This fitting joins a quadcopter's leg to its skid, a carbon tube of 12 x 10 mm, on which crews must be able to tighten it by hand. Take the skid's axis as datum, with the leg rising from it at 23.5° to the vertical. The nylon leg starts 21 mm up and has a pocket to 56 mm, 18.35 mm wide along the skid and 8.35 thick, lying from 1 mm outboard to 7.35 inboard of the leg's line. An M3 screw comes in from outside at 48 mm. Collars on the tube stand 40 mm apart and must touch the fitting's ends. Rubber caps hold the axis 11 mm off the ground, so nothing may reach lower. A hard landing pushes up with 128 N. Wet grass and grit are normal. The yearly number is 80.

Milled from 6061-T6, the clamp is a round sleeve with a flat tongue. The sleeve is 40 mm long, to fit between the collars and to spread the grip over a tube whose wall is only 1 mm. At 17 mm outside it has 2.5 mm of metal round the tube and clears the ground by 2.5 mm.

A 1.6 mm slit opens the sleeve into a lug on the inner side, where an M4 thumb screw closes it, so it can be tightened without tools. The lug ends about 2 mm above the ground. Both gaps are for an unloaded skid. The caps bear some 540 mm apart, so a hard landing would bow the tube by 64 N x (252 mm)³ / (3 x 80 GPa x 527 mm⁴), about 8 mm, and the lug touches the ground first. Its lower jaw, 18 x 4.5 mm, bears even the whole 128 N at about 20 MPa.

The tongue is 18 x 8 mm and enters the leg by 34 mm, with 0.35 mm for glue in a sintered pocket. Landing bends it with 51 N x 21 mm + 117 N x 3 mm, under 9 MPa, so its thickness mainly gives the M3 screw nearly 6 mm of thread.

Bare aluminium corrodes against a carbon tube in wet grass, so the clamp is anodised all over, 20 µm thick, which keeps metal and carbon apart. About a third of the film, 7 µm, stands above the cut metal. The bore is therefore cut 0.014 mm large, to be 12 mm afterwards, and both threads are tapped about 0.03 mm large. Hard landings can scrape the lug bare, but the film in the bore still parts it from the tube.

The part in build123d (millimetres):

```python
"""Skid clamp. The skid's axis is the y axis; x points up the sloping leg and z outward."""

import math
from build123d import *

X, Y, Z = Vector(1, 0, 0), Vector(0, 1, 0), Vector(0, 0, 1)
CLEAR = {2: 2.4, 2.5: 2.9, 3: 3.4, 4: 4.5, 5: 5.5}
SKID_D = 12
FOOT_FROM = 21
FOOT_END = 55
FOOT_Z = (-7, 1)
FOOT_Y = 9
FOOT_SCREW = 48
CLAMP_D, CLAMP_Y, CLAMP_SLIT, CLAMP_LUG, CLAMP_SCREW_Z = 17, 20, (3, 4.6), (-1.5, 8), -14.5
BASE = (Align.CENTER, Align.CENTER, Align.MIN)
CUT = Mode.SUBTRACT


def facing(at, way=Z):
    """A place whose z points along way."""
    return Plane(tuple(at), z_dir=way).location


def post(points, way, d, length, mode=Mode.ADD):
    with Locations(*[facing(p, way) for p in points]):
        Cylinder(d / 2, length, align=BASE, mode=mode)


def drill(points, way, d, depth):
    post(points, way, d, depth, CUT)


def block(x, y, z, mode=Mode.ADD):
    """A box between two values on each axis."""
    with Locations((min(x), min(y), min(z))):
        Box(*[max(v) - min(v) for v in (x, y, z)], align=Align.MIN, mode=mode)


def both(v):
    return -v, v


def outline(points, plane=Plane.XY):
    """A polygon; a third number rounds that corner."""
    with BuildSketch() as sketch:
        with BuildLine():
            Polyline(*[p[:2] for p in points], close=True)
        make_face()
        for p in points:
            if len(p) > 2:
                fillet(sketch.vertices().sort_by_distance(p[:2])[0], p[2])
    return plane * sketch.sketch


(inner, outer), (low, high) = FOOT_Z, CLAMP_LUG
with BuildPart() as clamp:
    with BuildSketch(Plane.XZ):
        add(outline([(FOOT_END, inner, 1), (FOOT_END, outer, 1), (FOOT_FROM - 1, outer, 3.2), (12, 5, 6), (0, 5), (low, 0), (low, CLAMP_SCREW_Z - 4.5, 1), (high, CLAMP_SCREW_Z - 4.5, 1), (high, inner, 2.6)]))
        Circle(CLAMP_D / 2)
        fillet([v for v in vertices() if abs(math.hypot(v.X, v.Y) - CLAMP_D / 2) < 0.01], 2.6)
    extrude(amount=FOOT_Y, both=True)
    post([(0, -CLAMP_Y, 0)], Y, CLAMP_D, 2 * CLAMP_Y)
    drill([(0, -CLAMP_Y, 0)], Y, SKID_D, 2 * CLAMP_Y)  # the size after anodising
    block(CLAMP_SLIT, both(CLAMP_Y), (-25, 0), CUT)
    drill([(high, 0, CLAMP_SCREW_Z)], -X, CLEAR[4], high - CLAMP_SLIT[0])
    drill([(low, 0, CLAMP_SCREW_Z)], X, 4, CLAMP_SLIT[1] - low)
    drill([(FOOT_SCREW, 0, outer)], -Z, 3, outer - inner)

result = clamp.part
```
